A pair of upright plates, 14 mm apart, holds the nose camera of a racing quadcopter and shields its lens; 600 plates are needed a year. Heights count from the deck's upper face and y runs forward from the deck's centre. The deck is 1.0 mm thick, with slots of 5.9 x 1.2 mm at y = ±8.5 mm, and an M2 x 8 screw rises 7 mm above it at y = 0. The camera pivots on an M2 screw at y = 5.5 mm, height 14.5 mm, swings from 0° to 50° upward, and its lens reaches 10.3 mm from the pivot. M2 screws for two cross-pillars pass at y = 1.4 mm, height 23.3 mm, and at y = -10.5 mm, height 11 mm. A 3 mm antenna stands inside the rear edge at y = -14 mm, tied at heights of 7.3 and 14.9 mm. A small recorder can be tied on through a slot at y = 9.5 mm, height 21 mm. The camera weighs 2.1 g, so knocks outdoors are the real load.

In flight the camera loads this plate with a fraction of a newton, so 1.0 mm aluminium 7075-T6 is thick enough, and how it takes knocks has to be tested. It is laser-cut, tumbled and anodised.

The outline rises about 27 mm above the deck and reaches 18 mm forward. The lens stays inside it through the whole swing, so a flat obstacle meets the plate before the lens.

Two 4.6 mm tabs enter the deck. Small round reliefs beside them let the shoulders seat flat. Sheet this thin cannot be tapped on edge, so the deck's screw runs up a 2.2 mm slot into a captive lock nut. The nut's pocket is 4.1 x 3.0 mm, too narrow for the nut to turn. Its corner reliefs go sideways, which leaves the nut a flat seat.

Pivot and pillar screws get 2.2 mm holes. Two upright slots just ahead of the antenna take its ties, which close round the rear edge. Three windows save mass.

The model, in CadQuery:

```python
"""Pod side. x runs forward, as the brief's y does; y is the height, with the deck's upper face at 15 mm (DECK_Z). A lock nut in the T-slot draws it onto the deck."""

from math import radians, tan
import cadquery as cq

PLATE = 1.0
CELL = 13.0  # between the deck and the frame's lower plate, whose underside is at y = 0
TOP_Z = PLATE + CELL
DECK_Z = TOP_Z + PLATE
M2_CLEAR = 2.2
TAB = 4.6
SLOT_R = 0.55
POD_GAP = 14.0  # standard 14 mm nano camera
POD_REAR = -15.5
POD_OUTLINE = [(15.5, DECK_Z), (18, 28), (15.5, 38.5), (0, 42.5), (POD_REAR, 34), (POD_REAR, DECK_Z)]
POD_WINDOWS = [[(-7.5, 24.8), (2, 24.8), (2, 34.5), (-3, 38.3), (-9.5, 34.5)],
               [(4.5, 17.5), (13.5, 17.5), (15.5, 28), (14.5, 32), (9, 33.3), (9, 27), (4.5, 25)],
               [(-9.3, 17.5), (-4.5, 17.5), (-4.5, 22.5), (-9.3, 22.5)]]
POD_CORNER, POD_TAB_Y = 3.5, 8.5
POD_SLOT = (9.5, 36, 7.0, 1.6, -14)  # x, y, length, width, angle: takes a tie for a small recorder
LOCK_NUT = 4.0
LOCK_NUT_H = 2.8
LOCK_Z, LOCK_SLOT, LOCK_RELIEF, LOCK_SCREW_END = 17.8, (LOCK_NUT + 0.1, LOCK_NUT_H + 0.2), 0.55, 22.8
STANDOFF_D = 3.5
CAMERA_AT = (5.5, 29.5)
TILT_SWING = 25
TILT_STOP = (POD_GAP + STANDOFF_D) / 2  # the upper standoff stops the camera's top face at both ends of its swing
STANDOFFS = [(CAMERA_AT[0] - TILT_STOP * tan(radians(TILT_SWING)), CAMERA_AT[1] + TILT_STOP), (-10.5, 26.0)]
MAST_D = 3.0
TIE_Z = (22.3, 29.9)
TIE_SLOT = (3.2, 1.3)


side = cq.Workplane("XY").polyline(POD_OUTLINE).close().extrude(PLATE)
side = side.edges("|Z").edges("not <Y").fillet(POD_CORNER)

for window in POD_WINDOWS:
    side = side.cut(cq.Workplane("XY").polyline(window).close().extrude(PLATE).edges("|Z").fillet(1.2))

side = (
    side.pushPoints([(-POD_TAB_Y, TOP_Z + PLATE), (POD_TAB_Y, TOP_Z + PLATE)])
    .rect(TAB, 2 * PLATE)
    .extrude(PLATE)
    # reliefs, so that the shoulders seat
    .pushPoints([(y + s * (TAB / 2 + SLOT_R), DECK_Z) for y in (-POD_TAB_Y, POD_TAB_Y) for s in (-1, 1)])
    .circle(SLOT_R)
    .cutBlind(PLATE)
)

lock_screw = (
    cq.Workplane("XY")
    .center(0, (TOP_Z + LOCK_SCREW_END) / 2)
    .rect(M2_CLEAR, LOCK_SCREW_END - TOP_Z)
    .extrude(PLATE)
    .edges("|Z")
    .fillet(SLOT_R)
)
lock_nut = (
    cq.Workplane("XY")
    .center(0, LOCK_Z + LOCK_SLOT[1] / 2)
    .rect(*LOCK_SLOT)
    .extrude(PLATE)
    .edges("|Z")
    .fillet(LOCK_RELIEF)
)

side = (
    side.cut(lock_screw)
    .cut(lock_nut)
    # the reliefs go sideways, and leave the nut a flat seat
    .pushPoints([(0, LOCK_Z + LOCK_RELIEF)])
    .slot2D(LOCK_SLOT[0] - 0.4 + 2 * LOCK_RELIEF, 2 * LOCK_RELIEF)
    .cutBlind(PLATE)
    .pushPoints([POD_SLOT[:2]])
    .slot2D(*POD_SLOT[2:])
    .cutBlind(PLATE)
    .pushPoints([(POD_REAR + MAST_D + TIE_SLOT[1] / 2, z) for z in TIE_Z])
    .slot2D(*TIE_SLOT, 90)
    .cutBlind(PLATE)
    .pushPoints([CAMERA_AT, *STANDOFFS])
    .circle(M2_CLEAR / 2)
    .cutBlind(PLATE)
)

result = side
```
